Design the ground contact for a cargo drone's leg. The leg is a tube leaning 16° from vertical, and it ends in an aluminium collar. With the collar's end face as datum, a spigot 16 mm in diameter and 10 mm long points down along the leg. The face round it is flat out to 29 mm diameter, and the collar is 33 mm across.

A hard landing puts 500 N on each foot, about a quarter of it sideways. The ground may be rock, tarmac or wet grass, in sun and rain. The aircraft must stand at the same height if the leg flexes or the ground slopes a little. 240 a year.

A flat pad would land on its edge, because the leg leans by 16°. So the underside is a hemisphere of 17 mm radius centred on the leg's axis, which meets the ground in the same way at any small angle.

EPDM grips, cushions and stands sun and rain. At 240 a year a simple mould is justified.

Above the hemisphere a 12 mm cylinder gives room for the socket, 16.1 mm across and 10.5 deep, which is glued to the spigot. The extra 0.5 mm of depth keeps the spigot's tip off the bottom when the foot is glued on, so the foot seats on the collar's face. In a hard landing the gap closes: 500 N on the 704 mm² of rubber beside the socket, at a modulus of about 5 MPa, squeezes its 10.5 mm by up to 1.5 mm, and the tip then takes a share. The ring at the collar's face is 28 mm outside after the 3 mm edge radius: if it took all the load, 500 N on 412 mm² would be 1.2 MPa on average. Under the socket 18.5 mm of rubber remains.

CAD program (CadQuery, mm):

```python
"""Foot."""

import cadquery as cq

LEAD = 0.5  # the socket is this much deeper than the spigot is long
SLIP = 0.1
FOOT_D, FOOT_H, FOOT_EDGE = 34, 29, 3
COLLAR_SPIGOT = (16, 10)

r = FOOT_D / 2
result = (
    cq.Workplane("XY")
    .circle(r)
    .extrude(r - FOOT_H)
    .union(cq.Workplane("XY", origin=(0, 0, r - FOOT_H)).sphere(r, angle2=0))
    .faces(">Z")
    .edges()
    .fillet(FOOT_EDGE)
    .faces(">Z")
    .workplane(origin=(0, 0, 0))
    .hole(COLLAR_SPIGOT[0] + SLIP, COLLAR_SPIGOT[1] + LEAD)
)
```
